- Ties the two side plates of a robot's forearm together, partway between elbow and wrist.
- The plates are 12 mm thick, with inner faces 84 mm apart. Datum: the elbow axis, with x along the forearm and y up.
- Covers close the forearm above and below, at y = 106 and y = -45.
- Room along x: a cable grommet's lip ends at x = 293. The wrist's tail swings past at x = 323.
- Each plate has three counterbored seats for M8 screws at x = 306, at y = -30, 50 and 90; 12.5 mm of each screw projects inside.
- Loads: 50 N m of twist along the forearm from the tool's roll drive, and a side pull of 140 N at the tool, 0.92 m further out.
- Outdoor use.
- One a robot, 30 a year.

Two tall plates resist lifting loads well but twist and lean easily, so the tie should be as deep as the forearm allows. I use a solid block 150 mm high, which stops 0.5 mm short of each cover and so never holds one off its seat.

Along the arm it is 20 mm thick, from x = 296 to 316. That leaves 3 mm to the grommet and 7 mm to the swinging wrist, and it puts the screws in the middle of the block.

Each end has three M8 threads, 15 mm deep, for the 12.5 mm of screw. The outer two stand 120 mm apart, so 50 N m of twist loads them with only about 420 N.

The length of 84 mm sets the plates' spacing, so both end faces are milled parallel. The block is cut from 6061 plate, drilled in a jig and anodised.

The model, in FreeCAD:

```python
"""Forearm bridge."""

import FreeCAD as App
import Part
from FreeCAD import Vector


def grid(firsts, seconds):
    return [(a, b) for a in firsts for b in seconds]


def both(half, middle=0):
    return middle - half, middle + half


PITCH = {3: 0.5, 4: 0.7, 5: 0.8, 6: 1, 8: 1.25, 10: 1.5, 12: 1.75}
GEARBOX_HALF = 42
NECK_TOP, NECK_BOTTOM, BRIDGE_X = 106, -45, (296, 316)
BRIDGE_SCREWS = grid((sum(BRIDGE_X) / 2,), (-30, 50, 90))
Z = Vector(0, 0, 1)


def on_z(z, spots):
    return [Vector(a, b, z) for a, b in spots]


def block(xs, ys, zs):
    return Part.makeBox(xs[1] - xs[0], ys[1] - ys[0], zs[1] - zs[0],
                        Vector(xs[0], ys[0], zs[0]))


def drilled(shape, points, out, d, deep):
    return shape.cut([Part.makeCylinder(d / 2, deep, p, -out) for p in points])


def tapped(shape, points, out, size, deep):
    """Blind threads, with the tap drill's run-on below them."""
    shape = drilled(shape, points, out, size, deep)
    return drilled(shape, points, out, size - PITCH[size], deep + 2 * PITCH[size])


bridge = block(BRIDGE_X, (NECK_BOTTOM + 0.5, NECK_TOP - 0.5), both(GEARBOX_HALF))
for out in (Z, -Z):
    bridge = tapped(bridge, on_z(out.z * GEARBOX_HALF, BRIDGE_SCREWS), out, 8, 15)

result = bridge
Part.show(result)
```
